- Insulates the coils from the steel in one slot of a motor stator.
- Slot, measured from the motor axis along the slot's middle: mouth 1.5 mm wide out to 10.9 mm; then sloping shoulders to 3.57 mm wide at 11.3 mm; straight flanks to 6.3 mm wide at a flat floor at 16.4 mm; floor corners of 0.6 mm radius.
- The slot is 38 mm long in the steel. A 1.5 mm plastic end plate with the same slot lies on each end, and has nothing else to locate it.
- A winding needle works through the mouth and needs 1 mm free. Afterwards a wedge is pushed in behind the mouth and rests against the back of the tooth tips.
- Supply link 141 V DC; winding of insulation class F.
- 144,000 pieces a year.

The liner has to take as little of the slot as it can, so I use 0.2 mm PET-based laminate of class F. A moulded liner would need thicker walls. The blank is cut on a steel-rule die and folded hot over a form, which suits a shape of constant section.

It follows floor and flanks with 0.02 mm of play. At the mouth, two lips turn in behind the tooth tips. They cover the steel edges that the wire passes, and give the wedge a seat. Their ends leave just over 1 mm for the needle.

The length is 38 + 2 × 1.5 = 41 mm. Running on through both end plates, the twelve liners locate them, so the steel needs no extra holes for that. The outer corners at the floor have the slot's 0.6 mm radius, and the inner ones 0.4 mm.

CAD program (build123d, mm):

```python
"""Slot liner."""

import math
from build123d import *

STACK_L = 38
SLOTS = 12
TOOTH_W = 2.4
SLOT_PITCH = 360 / SLOTS
SLOT_MOUTH, SLOT_NECK, SLOT_SHOULDER, SLOT_FLOOR, SLOT_R = 1.5, 10.9, 11.3, 16.4, 0.6
NEEDLE_LANE = 1.2  # between the lips on their side toward the tooth tips; their square ends lean in, and leave the needle 1.06
LINER_T, LINER_GAP = 0.2, 0.02
INSULATOR_T = 1.5
LINER_L = STACK_L + 2 * INSULATOR_T  # the liners run on through the end insulators, and locate them


def polar(radius, angle):
    return radius * math.cos(math.radians(angle)), radius * math.sin(math.radians(angle))


def lean(height, angle):
    return height * math.tan(math.radians(angle))


def outline(points, plane=Plane.XZ):
    """A closed outline through (u, v) or (u, v, corner radius); on XZ it is the half section of a turned shape."""
    with BuildSketch() as sketch:
        with BuildLine():
            Polyline([p[:2] for p in points], close=True)
        make_face()
        for u, v, radius in (p for p in points if len(p) == 3):
            fillet(sketch.vertices().sort_by_distance((u, v, 0))[0], radius)
    return plane * sketch.sketch


def slot_half_width(radius, inset=0):
    """Half the slot's width between two parallel-sided teeth, at that distance along the slot."""
    return lean(radius, SLOT_PITCH / 2) - (TOOTH_W / 2 + inset) / math.cos(math.radians(SLOT_PITCH / 2))


def shoulder_angle():
    return math.degrees(math.atan2(SLOT_SHOULDER - SLOT_NECK, slot_half_width(SLOT_SHOULDER) - SLOT_MOUTH / 2))


def on_shoulder(inset, v=None):
    """A point at that distance behind a tooth's tip: v from the slot's middle, or else in the corner to the flank."""
    slope = lean(1, shoulder_angle())
    middle = SLOT_NECK - slope * SLOT_MOUTH / 2 + inset * math.hypot(1, slope)
    if v is None:
        v = slot_half_width(middle, inset) / (1 - lean(slope, SLOT_PITCH / 2))
    return middle + slope * v, v


outer, inner = LINER_GAP, LINER_GAP + LINER_T
tip, across = on_shoulder(outer, NEEDLE_LANE / 2), polar(LINER_T, -shoulder_angle())
side = [(SLOT_FLOOR - outer, slot_half_width(SLOT_FLOOR - outer, outer), SLOT_R), (*on_shoulder(outer), SLOT_R), tip, (tip[0] + across[0], tip[1] + across[1]),
        (*on_shoulder(inner), SLOT_R - LINER_T), (SLOT_FLOOR - inner, slot_half_width(SLOT_FLOOR - inner, inner), SLOT_R - LINER_T)]
with BuildPart() as liner:
    extrude(outline(side + [(u, -v, *r) for u, v, *r in side[::-1]], Plane.XY), LINER_L, dir=(0, 0, 1))

result = liner.part
```
